Three upright windows in the left side panel of a quadcopter glow green, and this lens fills them and carries their light strip, 10,000 a year. Each window is 1.8 mm wide and 6 mm high at a pitch of 3.8 mm, in a 1.4 mm wall whose outer face bends inward by 41°, 4 mm above the windows' lower edge. Seen from the foot of the middle window, the strip (15 × 5 × 0.8 mm, three LEDs) is centred 0.8 mm forward and 3.1 mm down; from 2 mm up, a circuit board comes within 1.4 mm of the wall's inner face. From 2.5 mm down, an aluminium arm lies behind the strip's rear end: 2.9 mm inboard of the wall's inner face its edge is 6.8 mm rearward, and from there it slants outward and rearward. The panel can shift 0.3 mm rearward. Only vibration and weather load it.

The circuit board leaves no room for a light strip behind the windows, so the strip sits below them and the lens leads the light up. That takes a clear green plastic that can be moulded thin: polycarbonate, injection moulded.

A 1 mm plate lies against the wall's inner face and passes the board with 0.4 mm to spare. It is as wide as the strip at the bottom and narrows toward the windows. Three bars rise from it into the windows with 0.2 to 0.3 mm of play a side, and end flush with the panel, following its bend. They taper outward by 1°, for the mould and for easy entry.

On the back, two pads at the strip's ends stand 1.1 mm high. The strip is bonded to them, and its LEDs have room in between. The plate gives the glue its area on the panel. The light reaches the bars from below, so their tops will be dimmer.

In the brief's place, 0.8 mm ahead of the middle window, the strip could strike the arm. Its back stands 1 + 1.1 + 0.8 = 2.9 mm from the wall, where its rear corner would be only 0.09 mm ahead of the arm, and the panel can shift 0.3 mm. So the strip, with the pads and the plate's wide part, sits 0.5 mm further forward than the brief has it, 1.3 mm ahead of the middle window; that leaves 0.09 + 0.5 - 0.3 = 0.29 mm at the worst shift. Only the lens holds the strip, so no other part has to change, and its wires take up the 0.5 mm.

The model, in FreeCAD:

```python
"""Chevron lens left, in the quadcopter's coordinates: +x is left and outward, -y forward, +z up.
The foot of the middle window, on the wall's inner face, is at (19.9, 1.5, 18)."""

import FreeCAD as App
import Part
from FreeCAD import Vector
import math

DRAFT = 1.0
PANEL_WALL = 1.4
SILL = [(21.3, 0), (21.3, 22), (16.5, 27.5)]
CHEVRON_Y, CHEVRON_PITCH, CHEVRON_W, CHEVRON_Z = 1.5, 3.8, 1.7, (18, 24)
LENS_T, LENS_PLAY, LENS_STAND = 1, 0.15, 1.1
STRIP_L = 15
STRIP_W = 5
CHEVRON_STRIP = (0.2, 14.9)  # the strip's middle (y, z), so far forward that its rear end clears the arm


def prism(points, direction):
    """A closed polygon extruded along a vector."""
    return Part.Face(Part.makePolygon([*points, points[0]])).extrude(direction)


def drafted(y, z, width, height, x, depth, draft=DRAFT):
    """A rectangle extruded along +x with draft and sharp corners: it narrows as it leaves its plane."""
    inset = depth * math.tan(math.radians(draft))
    y0, y1 = y - width / 2, y + width / 2
    z0, z1 = z - height / 2, z + height / 2
    # makeWedge narrows along its y axis, which is then turned to x
    wedge = Part.makeWedge(z0, x, y0, y0 + inset, z0 + inset,
                           z1, x + depth, y1, y1 - inset, z1 - inset)
    return wedge.rotated(Vector(0, 0, 0), Vector(1, 1, 1), -120)


def strip_pads(y, z, x):
    """The two pads on the back of a lens that its light strip is bonded to."""
    return [Part.makeBox(LENS_STAND, 1.2, 3, Vector(x - LENS_STAND, y + end * (STRIP_L - 1.2) / 2 - 0.6, z - 1.5))
            for end in (-1, 1)]


def panel_bulk():
    """All that lies inboard of the panel's outer face, around the windows."""
    points = [(0, -5), (SILL[0][0], -5), *SILL[1:], (0, SILL[-1][1])]
    return prism([Vector(x, -15, z) for x, z in points], Vector(0, 30, 0))


CHEVRONS = [CHEVRON_Y + k * CHEVRON_PITCH for k in (-1, 0, 1)]
SILL_IN = SILL[0][0] - PANEL_WALL


def make_chevron_lens_left():
    y, z = CHEVRON_STRIP
    foot, top = z - STRIP_W / 2, SILL[1][1] - 1.3
    back = SILL_IN - LENS_T

    bulk = panel_bulk()
    width = CHEVRON_W - 2 * LENS_PLAY
    height = CHEVRON_Z[1] - CHEVRON_Z[0] - 2 * LENS_PLAY
    bars = [drafted(window, sum(CHEVRON_Z) / 2, width, height, back, 3).common(bulk) for window in CHEVRONS]

    points = [(y - STRIP_L / 2, foot), (y + STRIP_L / 2, foot), (y + STRIP_L / 2, z + STRIP_W / 2),
              (CHEVRON_Y + 5.3, top), (CHEVRON_Y - 5.3, top), (y - STRIP_L / 2, z + STRIP_W / 2)]
    lens = prism([Vector(back, u, v) for u, v in points], Vector(LENS_T, 0, 0))
    return lens.multiFuse(bars + strip_pads(y, z, back)).removeSplitter()


result = make_chevron_lens_left()
Part.show(result)
```
